On the motor side of a robot's bridge, one upright carries the ends of two guide shafts and a beam, with a stepper on its outer face. Measure from the drive screw's axis. The 12 mm shafts lie 32.5 mm above and below it, with M5 end threads. The 12 mm thick beam is centred 28 mm behind, with M5 end threads at the same heights. The motor has a 22 mm pilot and four M3 threads on a 31 mm square. A coupling, 14 mm in diameter and 18 mm long, begins 15.5 mm from the motor's face, and its set screw, 18.5 mm from that face, is tightened after assembly. The upright stands on a plate 49.5 mm below, whose 5.5 mm holes are 17 mm in front and behind. A cable chain's end lies 51.5 mm above, with two 3.4 mm holes 11 mm in front, at 12.5 and 20.5 mm from the outer face. The shafts bring a 30 N head, 50 mm in front of them. Make 20 a year.

Shafts and screw must be parallel or the carriage binds at the end of its travel. So the shaft seats and the motor's pilot bore are milled in one set-up, in a 6061 block 25 × 60 × 101 mm.

The thickness suits the shaft ends: a seat 10 mm deep, a screw head sunk 6 mm, and 9 mm of metal between them to pull against. The beam's screws are sunk the same way.

The 22.1 mm pilot bore runs right through and houses half of the coupling. A 4 mm hole from the rear meets the coupling's set screw, so a key reaches it with the motor in place. A second 4 mm hole, from the front, looks into the bore nearer the motor. The motor's screws enter from the inner face with their heads sunk. Threads in the foot and top take the plate's and the chain's screws.

CAD program (CadQuery, mm):

```python
"""Right upright. Origin: on the drive screw's axis, at half the thickness; the outer face, which takes the motor, looks toward +X, the front toward -Y."""

import cadquery as cq

PITCH = {3: 0.5, 5: 0.8}
CLEAR = {3: 3.4, 5: 5.5}
COUNTERBORE = {3: 6.5, 5: 9.5}
LEAD_IN = 0.5
SIDE_X = 184  # from the robot's middle to the middle of the upright
MOTOR_PITCH = 31
MOTOR_PILOT = 22
MOTOR_SHAFT_L = 24
MOTOR_SEAT = MOTOR_PILOT + 0.1
COUPLING_GRIP = 8.5
COUPLING_SCREW = 3
KEY_HOLE, SIGHT_HOLE_AT = 4, 5.5  # in the right upright
MOUNT_T, MOUNT_SINK = 25, 4
Y_SHAFT_Z = 130
Y_BLOCK_ABOVE = 37
Y_BLOCK_Y = 141
SOLE_T = 6
UPRIGHT_SCREW_YS = (8, 42)
SOLE_Z = Y_SHAFT_Z + Y_BLOCK_ABOVE
X_Y, X_Z = 166, 222.5
GANTRY_TOP = 274
UPRIGHT_FRONT, UPRIGHT_BACK = -26, 34
UPRIGHT_BOTTOM, UPRIGHT_TOP = SOLE_Z + SOLE_T - X_Z, GANTRY_TOP - X_Z
X_SHAFT_D = 12
X_SHAFT_SPREAD = 65
X_SHAFT_SEAT = 10
BEAM_T = 12
BEAM_Y = UPRIGHT_BACK - BEAM_T / 2
X_CHAIN_PITCH = 18
X_CHAIN_Y = 155
X_CHAIN_FROM = 189
BOTH = (-1, 1)

# Workplanes on the faces, each with its normal outward
OUTER = cq.Workplane("YZ", origin=(MOUNT_T / 2, 0, 0))
INNER = cq.Workplane("ZY", origin=(-MOUNT_T / 2, 0, 0))
FRONT = cq.Workplane("XZ", origin=(0, UPRIGHT_FRONT, 0))
BACK = cq.Workplane("ZX", origin=(0, UPRIGHT_BACK, 0))
TOP = cq.Workplane("XY", origin=(0, 0, UPRIGHT_TOP))
BOTTOM = cq.Workplane("YX", origin=(0, 0, UPRIGHT_BOTTOM))


def tap(body, face, points, d, depth):
    """A blind thread; its core hole goes three pitches deeper."""
    return (
        body.copyWorkplane(face)
        .pushPoints(points)
        .hole(d, depth)
        .copyWorkplane(face)
        .pushPoints(points)
        .hole(d - PITCH[d], depth + 3 * PITCH[d])
    )


def link_holes(pitch):
    """The two screws of an end link, along it from its first pin."""
    return [pitch / 2 + s * 4 for s in BOTH]


X_SHAFT_ZS = [s * X_SHAFT_SPREAD / 2 for s in BOTH]
END_SINK = 6

upright = cq.Workplane("XY", origin=(-MOUNT_T / 2, UPRIGHT_FRONT, UPRIGHT_BOTTOM)).box(
    MOUNT_T, UPRIGHT_BACK - UPRIGHT_FRONT, UPRIGHT_TOP - UPRIGHT_BOTTOM, centered=False
)

# H7 bores for the shafts, with their lead-in
upright = (
    upright.copyWorkplane(INNER)
    .pushPoints([(z, 0) for z in X_SHAFT_ZS])
    .cskHole(X_SHAFT_D, X_SHAFT_D + 2 * LEAD_IN, 90, X_SHAFT_SEAT)
)

# Into the ends of the shafts, then of the beam
upright = (
    upright.copyWorkplane(OUTER)
    .pushPoints([(y, z) for y in (0, BEAM_Y) for z in X_SHAFT_ZS])
    .cboreHole(CLEAR[5], COUNTERBORE[5], END_SINK)
)
upright = tap(upright, BOTTOM, [(Y_BLOCK_Y + y - X_Y, 0) for y in UPRIGHT_SCREW_YS], 5, 11.5)

# NEMA 17 pilot, room for the coupling, and four counterbored screws from the far side
upright = (
    upright.copyWorkplane(OUTER)
    .pushPoints([(0, 0)])
    .cskHole(MOTOR_SEAT, MOTOR_SEAT + 2 * LEAD_IN, 90)
    .copyWorkplane(INNER)
    .rarray(MOTOR_PITCH, MOTOR_PITCH, 2, 2)
    .cboreHole(CLEAR[3], COUNTERBORE[3], MOUNT_SINK)
)

upright = (
    upright.copyWorkplane(BACK)
    .pushPoints([(0, MOUNT_T / 2 - MOTOR_SHAFT_L + COUPLING_GRIP - COUPLING_SCREW)])
    .hole(KEY_HOLE, UPRIGHT_BACK)  # for the coupling's key
    .copyWorkplane(FRONT)
    .pushPoints([(MOUNT_T / 2 - SIGHT_HOLE_AT, 0)])
    .hole(KEY_HOLE, -UPRIGHT_FRONT)
)
upright = tap(
    upright,
    TOP,
    [(X_CHAIN_FROM - at - SIDE_X, X_CHAIN_Y - X_Y) for at in link_holes(X_CHAIN_PITCH)],
    3,
    6,
)

result = upright
```
